Hobby servos are screwed to a robot's brackets through plastic ears. The ears' holes are much wider than the screws, so the servo can shift and the plastic creeps. This small part goes into each hole.

- Ear: 2.5 mm thick, with 4.2 mm holes. Their centres are 4 mm from the servo's case and 10 mm from each other.
- Screw: M2.5, with a head 5 mm across, into tapped sheet that lies flat under the ear.
- The servo's shaft must line up with a pivot on its far side, so each hole should be located within 0.05 mm of its screw.
- The screw's clamping force must not rest on the plastic, yet the ear must not rattle.
- The strongest servo stalls at 2.6 N m; the ears' holes are 48 mm apart along the case.
- 56 pieces a year.

The screw should clamp metal on metal, with the ear only nipped. So the bush's body is a little shorter than the ear: the flange squeezes the plastic, and then the bush lands on the sheet and takes the rest.

The body is 2.49 mm long for an ear of 2.5 mm. One of 2.45 mm wouldn't land: the plastic would have to give 0.05 mm, or 2%. The ears are glass-filled nylon, with a modulus of about 5000 MPa: that makes 100 MPa on the 14.4 mm² under the flange, or 1.4 kN. An M2.5 screw pulls with about 0.7 kN, and all of it would rest on the plastic. Before the bushes are made, the servos' ears must be measured, as moulded ears can differ by a few hundredths of a millimetre. Each body is then made 0.01 mm shorter than its own ear. The nip takes about 0.3 kN, and the metal carries the rest.

The body is 4.18 mm across and the bore 2.5 mm. The servo can shift by 0.01 mm in the ear. An M2.5 screw measures only 2.38 to 2.48 mm over its thread, so with a bore of 2.55 mm the servo could shift on the screw by up to 0.085 mm, 0.095 mm in all. That would miss the 0.05 mm by 0.045 mm. So the bore is reamed to 2.5 mm, and only screws that measure 2.43 mm or more may be used: that leaves 0.035 + 0.01 = 0.045 mm. At stall each end of the case pushes with 2.6 / 0.048 = 54 N, or 27 N a bush. Over 4.18 × 2.19 mm, the length without the chamfer, that is 3 MPa, which plastic bears easily.

The flange is 6 mm across, so it carries the whole screw head and stays 1 mm off the case. It is also the size of the bar, so only the body has to be turned down. Aluminium 6061-T6 cuts cleanly and is light, which counts with 56 of them. A 0.3 mm chamfer leads the bush into its hole.

The model, in CadQuery, for an ear of 2.5 mm:

```python
"""Ear bush. Centres a standard servo's ear on its screw, and keeps the screw's load off the plastic. Origin: the underside of its flange"""

import cadquery as cq

EDGE_BREAK = 0.3  # the chamfer that leads the bush into its hole
STANDARD_EAR_THICK = 2.5
BUSH_D, BUSH_BORE, BUSH_FLANGE_D, BUSH_FLANGE_H, BUSH_SQUEEZE = 4.18, 2.5, 6, 0.6, 0.01  # a close fit in the 4.2 ear holes, and on screws of 2.43 or more; squeeze: how much shorter than its own ear the body is
BUSH_L = STANDARD_EAR_THICK - BUSH_SQUEEZE

bush = (
    cq.Workplane("XZ")
    .polyline([
        (BUSH_BORE / 2, BUSH_FLANGE_H),
        (BUSH_FLANGE_D / 2, BUSH_FLANGE_H),
        (BUSH_FLANGE_D / 2, 0),
        (BUSH_D / 2, 0),
        (BUSH_D / 2, EDGE_BREAK - BUSH_L),
        (BUSH_D / 2 - EDGE_BREAK, -BUSH_L),
        (BUSH_BORE / 2, -BUSH_L),
    ])
    .close()
    .revolve(360, (0, 0, 0), (0, 1, 0))
)

result = bush
```
